- One on each side holds a pool cleaner's cowl to its dome and is the hinge on which the cowl tips 8 degrees. The same piece must serve left and right.
- Datum: the hinge axis where it leaves the dome's flank; distances outward, forward and up.
- Dome: 8.3 mm hole in a 2.5 mm wall.
- Cowl: two 6.5 mm bosses for 2.9 mm screws, 10 mm outward, 53 and 67 mm forward, end faces 1.2 mm up, screwed from below.
- A post on the cowl, its near face 11 mm outward of the hole, limits bending.
- The cowl slides on from ahead and must click in by itself. The owner frees it with a finger.
- It shares the head's weight, 14 N dry plus water, when lifted by the cowl.
- Sun, chlorine; 80,000 a year.

A hinge that must also click and let go is best made as a pin on a spring leaf, and acetal bends often without taking a set.

The pin is 8 mm across with a chamfered end. It reaches 5.9 mm past the dome's outer face, right through the wall. To free it, the leaf bends by this much. At 2.6 mm thick and 44.5 mm long, the strain is 3 x 2.6 x 5.9 / (2 x 44.5²) = 1.2 %, and the force about 9 N, easy for a finger. A tail that ends 12 mm behind the pin's axis gives a fingertip its hold. A straight one would leave only about 1 mm of room between it and the dome, enough for a nail and not for a fingertip. So the tail turns outward at 45 degrees from 5 mm behind the axis; this adds 7 mm at its end, about 8 mm in all. The post stops the leaf after 7.5 mm, at 1.5 %.

The flange is 4 mm thick and has recesses for the bosses on both faces, so the piece can be turned over for the other side. The pin is cored out to 2 mm walls against sink.

The part in build123d (millimetres):

```python
"""Flexible snap. A leaf, screwed under the cowl. Its pin rides up the dome's flank and snaps into its hole; its tail turns outward, for the finger that frees it.
The origin is on the hinge axis at the leaf's inner face, 0.9 mm outward of the dome's flank; X runs outward, Y rearward and Z up."""

from math import radians, tan
from build123d import *

DRAFT = 0.5
CLEAR_D = 3.2
BOSS_D = 6.5
PIVOT_Y = 35
PIVOT_D = 8
SNAP_X, SNAP_T, SNAP_H, SNAP_L, SNAP_PIN_L, SNAP_TAIL = 77.4, 2.6, 11, 45, 6.8, 12
SNAP_SCREWS, SNAP_FLANGE_T, SNAP_SEAT_T = ((86.5, -18), (86.5, -32)), 4, 2.4
SNAP_TURN = 5  # the tail turns outward at 45 degrees from this far behind the axis


def slope(height, angle=DRAFT):
    return height * tan(radians(angle))


def cone(d, z0, z1, draft=DRAFT):
    """A drafted post of diameter d at z0 that narrows toward z1."""
    return Solid.make_cone(d / 2, d / 2 - slope(abs(z1 - z0), draft), abs(z1 - z0), Plane((0, 0, z0), z_dir=(0, 0, z1 - z0)))


def half_section(*points):
    """A sketch of (radius, height) points, to be revolved about Z."""
    return Face(Wire.make_polygon([(r, 0, z) for r, z in points]))


def across(y, z, turn=0):
    """The place of a piece whose own Z runs across the head."""
    return Location(Plane.YZ) * Location((y, z, 0), (0, 0, turn))


def snap_bore():
    return across(0, 0) * cone(PIVOT_D / 2, -SNAP_PIN_L, 0, 1)


r, half = PIVOT_D / 2, SNAP_H / 2
holes = [(x - SNAP_X, y - PIVOT_Y) for x, y in SNAP_SCREWS]
end = holes[1][1] - 6
turned = SNAP_TAIL - SNAP_TURN  # how far outward the tail's end stands: room for a fingertip
with BuildPart() as snap:
    with BuildSketch():
        Polygon((0, end), (SNAP_T, end), (SNAP_T, SNAP_TURN), (turned + SNAP_T / 2, SNAP_TAIL - SNAP_T / 2), (turned, SNAP_TAIL), (0, SNAP_TURN), align=None)
    extrude(amount=half, both=True, taper=DRAFT)
    with BuildSketch(Plane.YZ):
        Polygon((end - 1, -half), (r, -half), (SNAP_TAIL + 1, -2.5), (SNAP_TAIL + 1, 2.5), (r, half), (end - 1, half), align=None)
    extrude(amount=SNAP_H, both=True, mode=Mode.INTERSECT)
    revolve(half_section((0, -1), (r, -1), (r, SNAP_PIN_L - 1), (r - 1, SNAP_PIN_L), (0, SNAP_PIN_L)).rotate(Axis.Y, -90), Axis.X)
    add(snap_bore(), mode=Mode.SUBTRACT)
    # flange; the cowl's bosses stand in its recesses, either way up
    with BuildSketch():
        edge, root = holes[0][0] + 5.5, -SNAP_L - 2.5
        Polygon((1, end), (edge, end), (edge, root), (SNAP_T + 1.5, root), (SNAP_T - 0.3, 0.5 - SNAP_L), (1, 0.5 - SNAP_L), align=None)
    extrude(amount=SNAP_FLANGE_T / 2, both=True)
    with Locations(*holes):
        add([cone(BOSS_D + 0.8, side * SNAP_FLANGE_T / 2, side * SNAP_SEAT_T / 2, 20) for side in (1, -1)], mode=Mode.SUBTRACT)
        Hole(CLEAR_D / 2)

result = snap.part
```
